- Carries equipment on a level 18 mm aluminium tube under a spraying drone. Two clamps bear a pump; two more stay free for later equipment.
- Datum: the tube's axis; x to the side, z up.
- The equipment plate's underside is at z 17, with 4.5 mm holes at x 16 and 25 for each clamp.
- Pump and plate weigh 0.4 kg, centred at x 17. At 5 g, each clamp sees 10 N and a twist of 0.17 N m.
- The clamp slides on from the tube's end and must then stay anywhere along it. The thin tube mustn't be drilled for it.
- Spray, mud and steady vibration.
- 1,200 a year.

Without a hole in the tube, friction has to hold the clamp, so it is a split ring drawn shut by one screw. I mill it from 6061-T6, 14 mm wide, ream the bore to the tube's 18 mm and cut the 1.6 mm slit last, while the ring is still stiff.

An M3 screw crosses the two lower ears at z -17. Each ear is 5.2 mm thick; one is plain and the other threaded, so no nut can fall off. With 500 N in the screw and a friction of 0.15, the grip is at least 2 x 0.15 x 500 x 9 mm = 1.35 N m, eight times the twist.

The pad's top is at z 17, and it reaches to x 30 to take two M4 threads at x 16 and 25. It is 7 mm thick there, enough thread for a light pump. Rounded inside corners suit the cutter and ease the stress where ring meets pad and ears.

The model, in CadQuery:

```python
"""Tube clamp."""

from math import hypot, sqrt
import cadquery as cq

LEG_D = 18
CLAMP_W = 14
CLAMP_R = 12.5
CLAMP_PAD, CLAMP_PAD_Z, CLAMP_HOLES = (-12.5, 30), (10, 17), (16, 25)
CLAMP_EAR, CLAMP_EAR_Z, CLAMP_SLIT, CLAMP_SCREW_Z = 6, -22, 1.6, -17
CLEAR = {3: 3.4, 4: 4.5, 5: 5.5}

# where the pad and the ears meet the ring
pad_x = sqrt(CLAMP_R**2 - CLAMP_PAD_Z[0] ** 2)
ear_z = -sqrt(CLAMP_R**2 - CLAMP_EAR**2)

body = (
    cq.Workplane("XZ")
    .moveTo(CLAMP_PAD[0], CLAMP_PAD_Z[1])
    .lineTo(CLAMP_PAD[1], CLAMP_PAD_Z[1])
    .lineTo(CLAMP_PAD[1], CLAMP_PAD_Z[0])
    .lineTo(pad_x, CLAMP_PAD_Z[0])
    .threePointArc((CLAMP_R, 0), (CLAMP_EAR, ear_z))
    .lineTo(CLAMP_EAR, CLAMP_EAR_Z)
    .lineTo(-CLAMP_EAR, CLAMP_EAR_Z)
    .lineTo(-CLAMP_EAR, ear_z)
    .threePointArc((-0.8 * CLAMP_R, -0.6 * CLAMP_R), (-CLAMP_R, 0))
    .close()
    .extrude(CLAMP_W / 2, both=True)
)
body = (
    body.edges("|Y")
    .filter(lambda e: abs(hypot(e.Center().x, e.Center().z) - CLAMP_R) < 0.01 and abs(e.Center().z) > 1)
    .fillet(3.2)
)
body = body.edges("|Y").filter(lambda e: hypot(e.Center().x, e.Center().z) > CLAMP_R + 6).fillet(1.5)

bore = cq.Workplane("XZ").circle(LEG_D / 2).extrude(CLAMP_W, both=True)
slit = (
    cq.Workplane("XZ")
    .center(0, CLAMP_EAR_Z)
    .rect(CLAMP_SLIT, -2 * CLAMP_EAR_Z)
    .extrude(CLAMP_W, both=True)
)
pad_holes = (
    cq.Workplane("XY", origin=(0, 0, CLAMP_PAD_Z[1]))
    .pushPoints([(x, 0) for x in CLAMP_HOLES])
    .circle(4 / 2)
    .extrude(-CLAMP_PAD_Z[1])
)
screw_clearance = (
    cq.Workplane("YZ", origin=(-CLAMP_EAR, 0, CLAMP_SCREW_Z)).circle(CLEAR[3] / 2).extrude(CLAMP_EAR)
)
screw_thread = cq.Workplane("YZ", origin=(CLAMP_EAR, 0, CLAMP_SCREW_Z)).circle(3 / 2).extrude(-CLAMP_EAR)

result = body.cut(bore).cut(slit).cut(pad_holes).cut(screw_clearance).cut(screw_thread)
```
